In front of each rubber seal of a ball bearing, this part turns with the inner ring to throw off grain dust and water before they reach the lip. It must hold on the ring's plain 33 mm outside without any other fixing. Measured outward from the ball row, the stationary outer ring ends at 8.5 mm with a mouth of 45 mm diameter. A steel seal cup, also 45 mm inside, continues inward from that mouth to a floor at 6.8 mm. The rubber lip's tip reaches 8.4 mm, close to the 33 mm land. On one side of the bearing, screw holes in the inner ring begin at 11.5 mm. Speed is 500 rpm, outdoors. At two per bearing, the yearly number is 200,000.

A thin disc with a rim and a collar is a plain press job: 0.5 mm DC01 strip, blackened.

The rim is 44 mm across and reaches about 1 mm inside the outer ring's mouth. Its 0.5 mm gap all round forms a labyrinth in front of the lip. From a flat of 39.6 mm the disc slopes back at 30 degrees to the rim, and the slope ends level with the outer ring's face. The flat's inner side then stands 0.87 mm clear of the lip.

The collar has a 32.9 mm bore, 0.1 mm tight on the ring, and is sized in a second stroke. It points outward: turned inward, it would reach 7.77 mm from the ball row and strike the lip. Outward it ends at 11.27 mm, just short of the screw holes, so the same piece fits both sides.

CAD program (build123d, mm):

```python
"""Slinger. A coned disc with a collar that grips the inner ring and a rim that runs inside the outer ring; z = 0 is its flat outer face."""

from math import radians, tan
from build123d import *

LAND_D = 33
SHEET_T, BEND_R, PRESS_GRIP = 0.5, 0.5, 0.1  # the collar is sized in a second stroke
SLINGER_D, SLINGER_FLAT, SLINGER_SLOPE, COLLAR_H = 44, 39.6, 30, 1.5
SLINGER_DROP = (SLINGER_D - SLINGER_FLAT) / 2 * tan(radians(SLINGER_SLOPE))
SLINGER_RIM = 2.3


def corner(sketch, r, z):
    """The corner of a sketch that lies nearest to (r, z)."""
    return sketch.vertices().sort_by_distance((r, z))[0]


def slinger_sides():
    """The slinger's outer and inner side in a half section, from collar to rim: (r, z), and the radius of each bend."""
    hole, flat, rim, wide = (LAND_D - PRESS_GRIP) / 2, SLINGER_FLAT / 2, SLINGER_D / 2, BEND_R + SHEET_T
    crease, knee = (SHEET_T * tan(radians(angle / 2)) for angle in (SLINGER_SLOPE, 90 - SLINGER_SLOPE))
    outer = [(hole + SHEET_T, COLLAR_H), (hole + SHEET_T, 0, BEND_R), (flat, 0, wide), (rim, -SLINGER_DROP, wide), (rim, -SLINGER_RIM)]
    inner = [(hole, COLLAR_H), (hole, -SHEET_T, wide), (flat - crease, -SHEET_T, BEND_R),
             (rim - SHEET_T, -SLINGER_DROP - knee, BEND_R), (rim - SHEET_T, -SLINGER_RIM)]
    return outer, inner


outer, inner = slinger_sides()
with BuildPart() as slinger:
    with BuildSketch(Plane.XZ) as section:
        Polygon(*[place[:2] for place in inner + outer[::-1]], align=None)
        for r, z, radius in outer[1:-1] + inner[1:-1]:
            fillet(corner(section, r, z), radius)
    revolve()

result = slinger.part
```
